A beam runs up a tube on two upright rails. Each guide head has two cheeks, one on each side of an 80 mm wide hollow post, which carry its rollers.

Datum: the post's middle line and the head's centre height; "out" is towards the rail.
- Post: two M10 bolts on its middle line, 10 mm below and 45 mm above centre.
- Face roller, between the cheeks: M10 axle across both, 85 mm out, 25 mm up.
- Flank roller, 80 mm diameter: M10 axle pointing out, 35 mm down, 10 mm from the post's side. Its 46 mm hub starts 117 mm out.
- Rail face: 125 mm out.
- Rubber buffer, 30 mm diameter: 95 mm out, in line with the flank roller, 65 mm below centre on lower heads and 65 mm above on upper ones.

Allow 300 N on a roller and 340 N on a buffer. Vacuum. Eight a year.

One shape should serve all eight places, so the cheek is a flat plate with its edges 65 mm above and below centre; either edge can land on a buffer. It is laser-cut from 20 mm aluminium with 1 mm to spare on the outer edge, which is then milled square for the hub; the holes are drilled. Finished, it measures 142 x 130 mm.

The thickness comes from the flank roller. Its axle screws into the plate's outer edge, at mid-thickness, which is exactly 10 mm from the post. An M10 thread there leaves 5 mm of metal on each side. It is 22 mm deep, so a 65 mm screw gets 19 mm of hold beyond the hub. At 300 N, 23 mm out, the screw sees 6.9 N m.

The outer edge stops 117 mm out, against the hub and 8 mm short of the rail. Its 6 mm corners keep the edge flat to 111 mm, just past the buffer. The post bolts get 11 mm holes; the face axle gets 10.2 mm, to hold the roller square.

CAD program (CadQuery, mm):

```python
"""Guide cheek, lying flat: X points out from the post's middle line, Y up from the head's centre height, and Z through the plate from one face."""

import cadquery as cq

PITCH = {3: 0.5, 4: 0.7, 5: 0.8, 6: 1, 8: 1.25, 10: 1.5, 12: 1.75, 16: 2, 24: 3}
CLEAR = {3: 3.4, 4: 4.5, 5: 5.5, 6: 6.6, 8: 9, 10: 11, 12: 13.5, 16: 17.5}  # ISO 273, medium
RAIL_X = 1650
POST_X = 1495
POST_D = 60
POST_MID = POST_X + POST_D / 2
CHEEK_T, CHEEK_H, CHEEK_FROM, CHEEK_TO, CHEEK_BOLTS = 20, 130, 1500, 1642, (-10, 45)
ROLLER_D = 80
FACE_ROLLER_Z = 25
FLANK_ROLLER_Z = -35
AXLE_HOLE = 10.2
FACE_ROLLER_X = RAIL_X - ROLLER_D / 2


def tapped(face, d, depth, pitch=None):
    """A blind thread, drilled three pitches deeper."""
    pitch = pitch or PITCH[d]
    thread = face.circle(d / 2).extrude(-depth)
    drill = face.circle((d - pitch) / 2).extrude(-(depth + 3 * pitch), combine=False)
    return thread.union(drill)


cheek = (
    cq.Workplane("XY")
    .center((CHEEK_FROM + CHEEK_TO) / 2 - POST_MID, 0)
    .rect(CHEEK_TO - CHEEK_FROM, CHEEK_H)
    .extrude(CHEEK_T)
    .edges("|Z")
    .fillet(6)
    .faces(">Z")
    .workplane(origin=(0, 0, CHEEK_T))
    .pushPoints([(0, z) for z in CHEEK_BOLTS])
    .hole(CLEAR[10])
    .faces(">Z")
    .workplane(origin=(0, 0, CHEEK_T))
    .pushPoints([(FACE_ROLLER_X - POST_MID, FACE_ROLLER_Z)])
    .hole(AXLE_HOLE)
)
flank = cq.Workplane("YZ", origin=(CHEEK_TO - POST_MID, FLANK_ROLLER_Z, CHEEK_T / 2))
cheek = cheek.cut(tapped(flank, 10, 22))

result = cheek
```
